The left tail lamp of an indoor robot shines through an opening in a 3 mm plastic collar. This lens closes the opening and carries the lamp's circuit board.

- Datum: the robot's vertical centre axis and the floor. The lamp faces 32 degrees to the left of straight back.
- Seen along that direction, the opening's corners are (distance toward the robot's front, height): (-58, 170), (10, 176), (54, 199), (17, 203), (-4, 186), (-55, 177) mm.
- The collar's outside is an oval of power 2.7: half width 198 and rear 223 mm at height 160, 196 and 217 at height 200. The half width also narrows by 0.8 degrees toward the rear. The lens lies flush with it.
- The collar's lower edge passes about 3 mm below the middle of the opening. Its last 3 mm are only 1.3 mm thick, because the skirt's wall laps behind them.
- The board is 64 × 14 mm with 3.2 mm holes 54 mm apart. Its light side is 212 mm from the axis, its middle 184 mm high, and it rises 17 degrees toward the front.
- The light should look even, without visible dots.
- Trolleys knock it and drinks run over it. 3,000 a year.

Trolley knocks call for polycarbonate, and a diffusing grade spreads the light of the separate LEDs. The 64 mm board is too short for even light, though: it spans 61 of the 106 mm between the opening's rounded ends, and leaves 26 mm at the rear end and 19 mm at the front end dim. The board's designer is therefore asked to make it 102 mm long on the same two holes, by adding 24 mm at the rear and 14 mm at the front, with LEDs along its whole length, at most 6 mm apart. They pass above the lens's two bosses, and toward the rear end they sit near the board's upper edge, because its middle line drops below the opening there. The lens has room for this board, but comes within about 1.5 mm of its corners, so the LEDs may be 1 mm high at most. The wider boss nearly fills the height of the lens, and a first lit lamp must show whether it casts a visible shadow. The curved face, flange and bosses come out of one injection mould.

The pane follows the collar's curve and fills the opening flush. It is cored out to 2 mm behind its face, with a rim about 2.2 mm thick round the edge. About 6 mm at each narrow end and the root of the wider boss stay solid, nearly 6 mm thick, and the face may sink a little there. Behind the collar's wall a flange 2.5 mm thick reaches 3 mm past the opening. It is bonded there with a 0.15 mm layer, which is also meant to close the joint against drink. A knock from outside loads that bond alone, so it has to be sound all round. With the collar's edge only about 3 mm below the opening it wouldn't be: for about 24 mm under the middle of the lens, the thinned edge would leave the flange no wall to bond to, and the joint open to drink. The designers of collar and skirt are therefore asked to run the edge between them 4 mm lower there, so that the whole flange lies on the full 3 mm wall. The flange also takes the gate, out of sight.

Two bosses reach in to the board, 54 mm apart on the 17 degree slope. They are 8.5 and 6 mm across at their tips and widen toward the pane for draft. Their 2.5 mm holes, 10 mm deep, take 2.9 mm tapping screws, so the board needs no bracket. In polycarbonate a 2.3 mm hole would be tight enough to crack a boss in time; 2.5 mm is about 0.85 of the screw's diameter, which this plastic bears.

CAD program (CadQuery, mm):

```python
"""Left tail lens."""

import math
import cadquery as cq

BASE_ROWS = (
    (0, 188, -216, 222, 0, 2.7, 2.7),
    (22, 195, -226, 226, 0, 2.7, 2.7),
    (55, 199, -232, 226, 0, 2.7, 2.7),
    (90, 200, -231, 226, 0, 2.7, 2.7),
    (130, 199, -227, 225, 0, 2.7, 2.7),
    (160, 198, -223, 223, 0, 2.7, 2.7),
    (200, 196, -217, 219, 0, 2.7, 2.7),
    (240, 192, -209, 212, 0, 2.7, 2.7),
)
BASE_LEVELS = range(0, 241, 12)
WALL = 3
BOND = 0.15
FLANGE = 3
DRAFT = 1
LEAN = 0.8
PANE_T = 2
FLANGE_T = 2.5
FAR = 300  # beyond every cover
LAMP_TURN = 32  # from the rear: the way that a tail lamp faces
TURN = math.radians(LAMP_TURN)
LAMP = cq.Plane(origin=(0, 0, 0), xDir=(math.cos(TURN), math.sin(TURN), 0), normal=(math.sin(TURN), -math.cos(TURN), 0))
LAMP_OUTLINE = ((-58, 170, 2), (10, 176, 60), (54, 199, 2), (17, 203, 18), (-4, 186, 35), (-55, 177, 2))
LAMP_SEAT, LAMP_MIDDLE, LAMP_SLANT, LAMP_SCREW_PITCH = 212, (0, 184), 17, 54


def rounded(corners):
    """A closed outline through corners (x, y, radius)."""
    spots, runs = [cq.Vector(x, y, 0) for x, y, _ in corners], []
    for k, here in enumerate(spots):
        back, on = (spots[k - 1] - here).normalized(), (spots[(k + 1) % len(spots)] - here).normalized()
        half, r = math.acos(back.dot(on)) / 2, corners[k][2]
        runs.append((here + back * (r / math.tan(half)), here + (back + on).normalized() * (r / math.sin(half) - r), here + on * (r / math.tan(half))))
    edges = []
    for run, following in zip(runs, runs[1:] + runs[:1]):
        edges += [cq.Edge.makeThreePointArc(*run), cq.Edge.makeLine(run[-1], following[0])]
    return cq.Wire.assembleEdges(edges)


def grown(outline, by):
    return outline.offset2D(by, "arc")[0] if by else outline


def placed(outline, plane, height):
    return outline.moved(plane.location * cq.Location((0, 0, height)))


def prism(outline, plane, start, end):
    return cq.Workplane(obj=cq.Solid.extrudeLinear(placed(outline, plane, start), [], plane.zDir * (end - start)))


def flare(outline, plane, start, end, true_at, draft):
    """A prism that has the outline's size at true_at, and widens along the plane's normal by its draft."""
    wires = [placed(grown(outline, (w - true_at) * math.tan(math.radians(draft))), plane, w) for w in (start, end)]
    return cq.Workplane(obj=cq.Solid.makeLoft(wires, True))


def peg(at, way, d, length, draft=DRAFT):
    """A round boss or core pin that is d across at its start and widens by its draft."""
    return cq.Workplane(obj=cq.Solid.makeCone(d / 2, d / 2 + length * math.tan(math.radians(draft)), length, at, way))


def row_at(rows, z):
    """The sizes at height z, on smooth curves through the rows that never overshoot them."""
    rates = [[(v - u) / (b[0] - a[0]) for u, v in zip(a, b)] for a, b in zip(rows, rows[1:])]
    slopes = [rates[0], *([2 * p * q / (p + q) if p * q > 0 else 0 for p, q in zip(a, b)] for a, b in zip(rates, rates[1:])), rates[-1]]
    k = sum(z > row[0] for row in rows[1:-1])
    h = rows[k + 1][0] - rows[k][0]
    t = (z - rows[k][0]) / h
    return [(1 + 2 * t) * (1 - t) ** 2 * a + t * (1 - t) ** 2 * h * p + t * t * (3 - 2 * t) * b + t * t * (t - 1) * h * q for a, b, p, q in zip(rows[k], rows[k + 1], slopes[k], slopes[k + 1])][1:]


def girth(rows, z, inset):
    """The level outline at z, inset square to the skin. Both halves lean in from the widest line, for draft."""
    a, rear, front, mid, *powers = row_at(rows, z)
    da, dr, df = (inset * math.hypot(1, (v - u) / 4) for u, v in zip(row_at(rows, z)[:3], row_at(rows, z + 4)[:3]))
    a, edges, steps = a - da, [], 16
    for deep, n in zip((rear + dr - mid, front - df - mid), powers):
        lean, spots = math.tan(math.radians(LEAN)) * abs(deep), []  # a faint crease at the parting
        for k in range(steps + 1):
            c, s = math.cos(k * math.pi / steps), abs(math.sin(k * math.pi / steps))
            r = (abs(c) ** n + s ** n) ** (-1 / n)
            spots.append(cq.Vector((a - lean * r * s) * r * c, mid + deep * r * s, z))
        tangents = [cq.Vector(-lean, way * deep, 0) * (math.pi / steps) for way in (1, -1)]
        edges.append(cq.Edge.makeSpline(spots, tangents=tangents, parameters=list(range(steps + 1)), scale=False))
    return cq.Wire.assembleEdges(edges)


def base(inset=0):
    return cq.Workplane(obj=cq.Solid.makeLoft([girth(BASE_ROWS, z, inset) for z in BASE_LEVELS]))


def pane_forms(outline, plane, skin):
    """A pane that lies flush in an opening. It is cored out thinner than its flange, which takes the gate and is bonded behind the wall."""
    pane = flare(outline, plane, 185, 250, 190, -0.6).intersect(skin())
    flange = prism(grown(outline, FLANGE), plane, 180, FAR).intersect(skin(WALL + BOND))
    core = flare(grown(grown(outline, -PANE_T - 1.6), 1.4), plane, 185, 250, 190, -0.6).intersect(skin(PANE_T))
    return pane.union(flange), skin(WALL + BOND + FLANGE_T).union(core)


def lamp_seat():
    """Where the right lamp board lies on its lens."""
    return LAMP.location * cq.Location((*LAMP_MIDDLE, LAMP_SEAT), (0, 0, 1), LAMP_SLANT)


def make_right_tail_lens():
    outside, inside = pane_forms(rounded(LAMP_OUTLINE), LAMP, base)
    for u in (-LAMP_SCREW_PITCH / 2, LAMP_SCREW_PITCH / 2):  # bosses for the lamp board
        at = cq.Vector(*(lamp_seat() * cq.Location((u, 0, 0))).toTuple()[0])
        inside = inside.cut(peg(at, LAMP.zDir, 8.5 if u < 0 else 6, 25))
        inside = inside.union(peg(at, LAMP.zDir, 2.5, 10, -0.5))  # for a 2.9 tapping screw; a tighter hole would crack polycarbonate
    return outside.cut(inside)


result = make_right_tail_lens().mirror("YZ")
```
